- Sits on a small motor's shaft and drives the first wheel of a gear train, 20 to 1.
- Datum: the motor's front face, with distances along the shaft.
- Motor shaft: 1.0 mm, knurled at its end, 5.8 mm long. Its end play is 0.2 mm, and the motor must not take the thrust.
- Wheel: nylon, 20 straight teeth, module 0.3, 20 degrees, 1.4 mm wide. Its axis crosses at 5.2 mm from the datum, 4.48 mm to the side.
- The housing offers two thrust faces, at 1.5 and 7.75 mm, and a plain bearing of 1.32 mm bore, 0.9 mm long, just before the second.
- Speed: 29,000 rpm loaded. Thrust: about 1 N when stalled.
- Greased and closed in.
- 4,000 a year.

20 to 1 on a 20-tooth wheel means a single start, with a lead of 0.94 mm. At 29,000 rpm the thread slides at 1.4 mm x 3,030 rad/s = 4.2 m/s, so it is acetal against the nylon wheel, with grease.

The pitch radius is 1.4 mm. That leaves 0.53 mm of plastic between the thread's root and the bore. The bore is blind and 4.25 mm deep, so the worm is pressed on until the shaft bottoms.

Thrust goes into the housing at both ends. A 1.9 mm hub faces one stop and the end of a 1.2 mm pivot faces the other. The worm is 6.15 mm long between faces 6.25 mm apart, so it floats 0.05 mm each way, less than the motor's end play. The pivot also supports the free end of the shaft.

The mould parts along the worm's axis, and a pin forms the bore.

The model, in build123d:

```python
"""Worm. Single start, right hand; the groove crosses the x axis at z = 0. The hub's face and the pivot's end take the thrust; the motor shaft bottoms in the bore. The hub's face lies on z = 0, 1.55 mm from the motor's front face, and z runs away from the motor."""

from math import pi, radians, tan
from build123d import *

CORNER_R = 0.3  # face_on's default; no corner of the worm is rounded
UP = (Align.CENTER, Align.CENTER, Align.MIN)
WORM_PRESS = 0.01
MODULE, PRESSURE_ANGLE = 0.3, 20
WORM_THINNING = 0.06
WORM_R, WORM_Y, WORM_L, LEAD = 1.4, 14.25, 4.85, pi * MODULE
WORM_HUB_D, WORM_HUB_L, PIVOT_D, PIVOT_L = 1.9, 0.5, 1.2, 1.3
MOTOR_SHAFT_D = 1
MOTOR_SHAFT_L = 5.8
MOTOR_Y = 12.7


def face_on(plane, points, rounded=(), radius=CORNER_R):
    """A polygon, with some of its corners rounded."""
    with BuildSketch(plane) as outline:
        Polygon(*points, align=None)
        if rounded:
            fillet([v for v in outline.vertices() if any((Vector(v) - Vector(*at)).length < 0.001 for at in rounded)], radius)
    return outline.sketch


def turned(profile, rounded=()):
    """An (r, z) outline revolved about z, with some of its corners rounded."""
    with BuildPart() as body:
        revolve(face_on(Plane.XZ, profile, rounded), Axis.Z)
    return body.part


root, tip, over = WORM_R - 1.25 * MODULE, WORM_R + MODULE, WORM_R + MODULE + 0.05
half = lambda r: LEAD / 4 + WORM_THINNING / 2 + (r - WORM_R) * tan(radians(PRESSURE_ANGLE))
hub, pivot, end = WORM_HUB_D / 2, PIVOT_D / 2, WORM_L + PIVOT_L
bore, floor = (MOTOR_SHAFT_D - WORM_PRESS) / 2, MOTOR_Y + MOTOR_SHAFT_L - WORM_Y
with BuildPart(mode=Mode.PRIVATE) as one_turn:
    with BuildLine() as path:
        Helix(LEAD, LEAD, WORM_R)
    sweep(face_on(Plane.XZ, [(root, -half(root)), (over, -half(over)), (over, half(over)), (root, half(root))]), path.line, is_frenet=True)
with BuildPart() as worm:
    with Locations((0, 0, WORM_HUB_L)):
        Cylinder(tip, WORM_L - WORM_HUB_L, align=UP, rotation=(0, 0, 90))
    for k in range(-1, int(WORM_L / LEAD) + 2):
        with Locations((0, 0, k * LEAD)):
            add(one_turn.part, mode=Mode.SUBTRACT)
    add(turned([(0, 0), (hub - 0.05, 0), (hub, 0.05), (hub, WORM_HUB_L), (pivot, WORM_HUB_L), (pivot, end - 0.2), (pivot - 0.2, end), (0, end)]))
    add(turned([(0, 0), (bore + 0.1, 0), (bore, 0.15), (bore, floor), (0, floor)]), mode=Mode.SUBTRACT)

result = worm.part
```
